- Closes the sloped end of a workbench's foot, so that shins and toes meet no open tube, and screens the caster's mounting plate from the front.
- Datum: the top edge of the foot tube's cut end. The tube is steel, 76.2 mm wide and 25.4 mm high with a 1.9 mm wall. Its end slopes outward and down at 35° to the floor, reaching 36.3 mm out at the bottom.
- The mounting plate is 64 mm wide and hangs under the tube from 25.4 to 36.5 mm below the datum. Its outer edge is 32 mm out.
- The caster's swivel race starts 42 mm below the datum. The brake pedal swivels with the wheel, passes under the foot's end and rises to 38.9 mm below the datum when the brake is on. Both must stay free.
- Sees kicks and bumps against walls, in a damp garage.
- The joint along the top should disappear under the paint.
- 20,000 a year.

The foot is steel and the joint must vanish, so the cap is mild steel, welded on and ground flush. I take 1.9 mm sheet to match the tube wall, blank it and fold it once.

The flat part is 42 mm long and lies on the sloped cut. It starts 2.7 mm down the cut, so its square end and the tube's top edge form a shallow groove for the weld. At 75 mm it is 0.6 mm narrower than the tube on each side.

At the bottom it bends by 55° on a 2 mm inside radius, which turns the lip straight down. The 7 mm lip ends 34.3 mm below the datum. That hides all but the last 2 mm of the mounting plate and stays 4.6 mm above the brake pedal at its highest, and 7.7 mm above the swivel race. The lip's lower corners are rounded to 3 mm, since they are the ones a foot can catch.

CAD program (FreeCAD, mm):

```python
"""Nose cap. Lies along +x with its outer face at z = 0; the lip folds down.

The origin is the middle of the flat's upper outer edge, 3.3 mm straight out from the datum.
On the foot the cap is tilted 35° down from the way it is drawn.
"""

import math

import FreeCAD as App
import Part
from FreeCAD import Vector

NOSE_ANGLE = 35
SHEET, BEND_R = 1.9, 2
NOSE_W, NOSE_SLOPE, NOSE_LIP, NOSE_R = 75, 42, 7, 3

fold = math.radians(90 - NOSE_ANGLE)


def lip_point(radius, along, angle=fold):
    """Point on the lip, at a radius from the bend's centre and a distance past the bend."""
    return Vector(
        NOSE_SLOPE + radius * math.sin(angle) + along * math.cos(angle),
        -NOSE_W / 2,
        -SHEET - BEND_R + radius * math.cos(angle) - along * math.sin(angle),
    )


top_start = Vector(0, -NOSE_W / 2, 0)
top_end = Vector(NOSE_SLOPE, -NOSE_W / 2, 0)
outer_bend = lip_point(BEND_R + SHEET, 0)
outer_tip = lip_point(BEND_R + SHEET, NOSE_LIP)
inner_tip = lip_point(BEND_R, NOSE_LIP)
inner_bend = lip_point(BEND_R, 0)
bottom_end = Vector(NOSE_SLOPE, -NOSE_W / 2, -SHEET)
bottom_start = Vector(0, -NOSE_W / 2, -SHEET)

profile = Part.Wire([
    Part.LineSegment(top_start, top_end).toShape(),
    Part.Arc(top_end, lip_point(BEND_R + SHEET, 0, fold / 2), outer_bend).toShape(),
    Part.LineSegment(outer_bend, outer_tip).toShape(),
    Part.LineSegment(outer_tip, inner_tip).toShape(),
    Part.LineSegment(inner_tip, inner_bend).toShape(),
    Part.Arc(inner_bend, lip_point(BEND_R, 0, fold / 2), bottom_end).toShape(),
    Part.LineSegment(bottom_end, bottom_start).toShape(),
    Part.LineSegment(bottom_start, top_start).toShape(),
])
cap = Part.Face(profile).extrude(Vector(0, NOSE_W, 0))

# Round the two corners of the lip
lip_end = min(cap.Faces, key=lambda face: face.CenterOfMass.z)
corners = [
    edge for edge in lip_end.Edges
    if abs(edge.Vertexes[0].Y - edge.Vertexes[1].Y) < 0.001
]
result = cap.makeFillet(NOSE_R, corners)

Part.show(result)
```
